- Joins a plastic steering arm to the cup of a toy car's steering link.
- The arm is 5.2 mm thick, with a tapped M3 hole right through. Datum: the arm's face on the ball's side.
- The cup takes a 4.8 mm ball, with its centre 5.1 mm from the datum, and must tilt freely on it.
- Worst load: 51 N across the ball, in both directions, when the steering is jammed.
- Fitted by hand with a 2 mm hexagon key, from the ball's end.
- Wet grass and dust.
- Make 100,000 a year.

At 100,000 a year a headed blank wastes far less steel than turning from bar. The stud is cold headed from C10C with its key socket and the thread is rolled. Only ball and neck are turned, since the cup needs a true sphere. Nickel plating keeps off rust.

The M3 shank is 6 mm long, so thread fills the arm's whole thickness and the 0.6 mm point stands outside. A 5.2 mm flange spreads the side load on the plastic.

The highest bending is where the shank meets the arm: 51 N x 5.1 mm on a thread root of about 2.4 mm gives some 190 MPa, before the flange helps. The neck is 2.6 mm, thin enough for the cup to tilt. It sees 51 x 3.2 mm, about 95 MPa, and has 0.5 mm radii at both ends.

The hexagon socket is 1.8 mm deep and stops above the ball's centre, so it does not weaken the neck.

CAD program (OpenSCAD, mm):

```openscad
// Ball stud. z = 0 is the flange's face; the shank points to -z.

$fn = 96;
eps = 0.01;

BALL_D = 4.8;  // the car's 4.8 ball cups
BALL_Z = 5.1;  // centre above the flange's face
// M3, through the arm's whole thickness
STUD_D = 3;
STUD_L = 6;
STUD_TIP_D = 2.1;
STUD_POINT = 0.6;
DIMPLE_D = 0.8;
DIMPLE_DEPTH = 0.2;
FLANGE_D = 5.2;
FLANGE_T = 1.3;
STUD_NECK_D = 2.6;
STUD_NECK_Z = 1.9;
STUD_COVE_R = 0.5;
KEY_AF = 2;
KEY_DEPTH = 1.8;
BALL_FLAT_D = 2.6;

BALL_TOP_Z = BALL_Z + sqrt(pow(BALL_D, 2) - pow(BALL_FLAT_D, 2)) / 2;

// coves at the two ends of the neck
cove_x = STUD_NECK_D / 2 + STUD_COVE_R;
flange_turn = atan2((FLANGE_D - STUD_NECK_D) / 2, STUD_NECK_Z - FLANGE_T);
flange_cove_z = STUD_NECK_Z + STUD_COVE_R * tan(flange_turn / 2);
ball_cove_z = BALL_Z - sqrt(pow(BALL_D / 2 + STUD_COVE_R, 2) - pow(cove_x, 2));
ball_foot_a = atan2(ball_cove_z - BALL_Z, cove_x);
ball_top_a = acos(BALL_FLAT_D / BALL_D);

// points from angle a0 to a1 in n steps; first = 1 leaves out the start
function arc(c, r, a0, a1, n, first = 0) =
    [for (i = [first:n]) let (a = a0 + (a1 - a0) * i / n) c + r * [cos(a), sin(a)]];

module outline() {
    polygon(concat(
        [
            [0, BALL_TOP_Z],
            [0, DIMPLE_DEPTH - STUD_L],
            [DIMPLE_D / 2, -STUD_L],
            [STUD_TIP_D / 2, -STUD_L],
            [STUD_D / 2, STUD_POINT - STUD_L],
            [STUD_D / 2, 0],
            [FLANGE_D / 2, 0],
            [FLANGE_D / 2, FLANGE_T]
        ],
        arc([cove_x, flange_cove_z], STUD_COVE_R, 180 + flange_turn, 180, 16),
        arc([cove_x, ball_cove_z], STUD_COVE_R, 180, 180 + ball_foot_a, 16),
        arc([0, BALL_Z], BALL_D / 2, ball_foot_a, ball_top_a, 48, first = 1)
    ));
}

difference() {
    rotate_extrude() outline();

    // socket for a 2 mm key
    translate([0, 0, BALL_TOP_Z - KEY_DEPTH])
        cylinder(r = KEY_AF / 2 / cos(30), h = KEY_DEPTH + eps, $fn = 6);
}
```
